At each end of a servo motor's rotor, something must stop the magnets from creeping out, centre and stop the thin sleeve around them, and offer material that can be taken away for balance, to within 1.7 g mm an end. The part presses on a shaft seat of 24.04 mm and lies on the core's end face. Measured from that face, the sleeve (40 mm outside, 39.6 mm bore) stands out 1.5 mm, and at the front end a shaft collar begins at 4 mm. The magnets lie between radii of 16.5 and 19.7 mm. The stator bore around it is 40.8 mm. It turns at up to 4500 rpm at about 100 °C and must not short-circuit the magnets' field; 120,000 are needed a year.

Steel would bridge the poles at the magnets' ends, so the ring is aluminium 6061-T6, turned and parted from tube. Its bore is 24 mm, a press of 0.04 mm. Warming by 80 K loosens that by 24 × 11.7 × 10⁻⁶ × 80 = 0.022 mm, so it still grips.

The ring is 4 mm thick and fills the space between core and collar. A spigot 39.54 mm across and 1.5 mm long enters the sleeve with 0.03 mm a side for adhesive and centres it. The same spigot covers the magnets' ends. Behind it the rim steps out to 40 mm, flush with the sleeve, and stops it endways.

The plain outer face is left for balancing. One hole 4 mm across and 3 mm deep at a radius of 16.5 mm removes 0.10 g, or 1.7 g mm, and leaves 1 mm of floor. It must be milled with a flat bottom: a 118° drill has a point 1.2 mm long, which at that depth would come through to the magnets. Edges of bore and spigot are broken by 0.3 mm to lead the ring on.

The part in build123d (millimetres):

```python
"""Balance ring. Stops the magnets, and centres and stops the sleeve. The balancing holes in its outer face differ from rotor to rotor, and are left out"""

from build123d import *

EDGE = 0.3
CORE_SEAT_D = 24
SLEEVE_D = 40
SLEEVE_T = 0.2
BOND = 0.03
BALANCE_T, BALANCE_SPIGOT = 4, 1.5


def outline(points, plane=Plane.XY):
    with BuildSketch(plane) as sketch:
        with BuildLine():
            Polyline(*points, close=True)
        make_face()
    return sketch.sketch


def half_section(points):
    """Radii and heights, to be revolved about z."""
    return outline(points, Plane.XZ)


def balance_profile():
    """Outside and bore of a balance ring, both from the face that lies on the core."""
    bore, spigot, rim = CORE_SEAT_D / 2, SLEEVE_D / 2 - SLEEVE_T - BOND, SLEEVE_D / 2
    return ([(spigot - EDGE, 0), (spigot, EDGE), (spigot, BALANCE_SPIGOT), (rim, BALANCE_SPIGOT), (rim, BALANCE_T)],
            [(bore + EDGE, 0), (bore, EDGE), (bore, BALANCE_T - EDGE), (bore + EDGE, BALANCE_T)])


outside, bore = balance_profile()
with BuildPart() as ring:
    revolve(half_section([*outside, *reversed(bore)]), Axis.Z)

result = ring.part
```
